- Joint between two upright round members of a camera mast.
- Lower member: a spigot of 13.95 mm, 69 mm long. Datum: its axis and top end.
- Upper member: a rod of 11.95 mm, parallel to it and 15 mm to its side, rising from the joint.
- The user must be able to raise, lower and turn the joint on the spigot by hand; a star knob with an M6 x 14 thread is available. The rod is set once, at assembly.
- Worst load: 110 N sideways, 178 mm above the datum, when the robot hits a wall.
- Indoors, in view. One per robot, 25 robots a year.

Two parallel bores in one block keep the members in line, provided that both are reamed in the same set-up. So this is milled from 6061-T6 bar, 38 x 22 mm and 39 mm high, with 6 mm corners.

Height matters most. The load is about 200 mm above the block's middle, so 22 N m has to be held as a couple inside each bore. Over two thirds of 39 mm that makes about 0.85 kN, a light pressure on a 12 mm rod.

The bores are 14 and 12 mm. At 15 mm between axes they leave a 2 mm web.

On the spigot's side the wall is 6 mm, which gives the M6 knob six turns. The rod gets an M5 set screw through 5 mm of wall, from the long side, so that it doesn't meet the knob. Both cross holes are tapped in a jig.

CAD program (CadQuery, mm):

```python
"""Mast clamp. The spigot's axis is x = y = 0. Heights are from the floor, so the spigot's top end, the datum, is at z = 1472."""

import cadquery as cq

SPIGOT_D = 14
ROD_D = 12
ROD_X = 15
CLAMP_Z = (1433, 1472)
CLAMP_X = (-13, 25)
CLAMP_W = 22
CLAMP_KNOB_Z = 1450

t = CLAMP_Z[1] - CLAMP_Z[0]

piece = (
    cq.Workplane("XY", origin=(sum(CLAMP_X) / 2, 0, CLAMP_Z[0]))
    .rect(CLAMP_X[1] - CLAMP_X[0], CLAMP_W)
    .extrude(t)
    .edges("|Z")
    .fillet(6)
)

# spigot
piece = piece.faces(">Z").workplane(origin=(0, 0, CLAMP_Z[1])).hole(SPIGOT_D)

# rod
piece = piece.faces(">Z").workplane(origin=(ROD_X, 0, CLAMP_Z[1])).hole(ROD_D)

# knob
piece = piece.faces("<X").workplane(origin=(CLAMP_X[0], 0, CLAMP_KNOB_Z)).hole(6, 7)

# set screw
piece = piece.faces(">Y").workplane(origin=(ROD_X, CLAMP_W / 2, CLAMP_KNOB_Z)).hole(5, 6)

result = piece
```
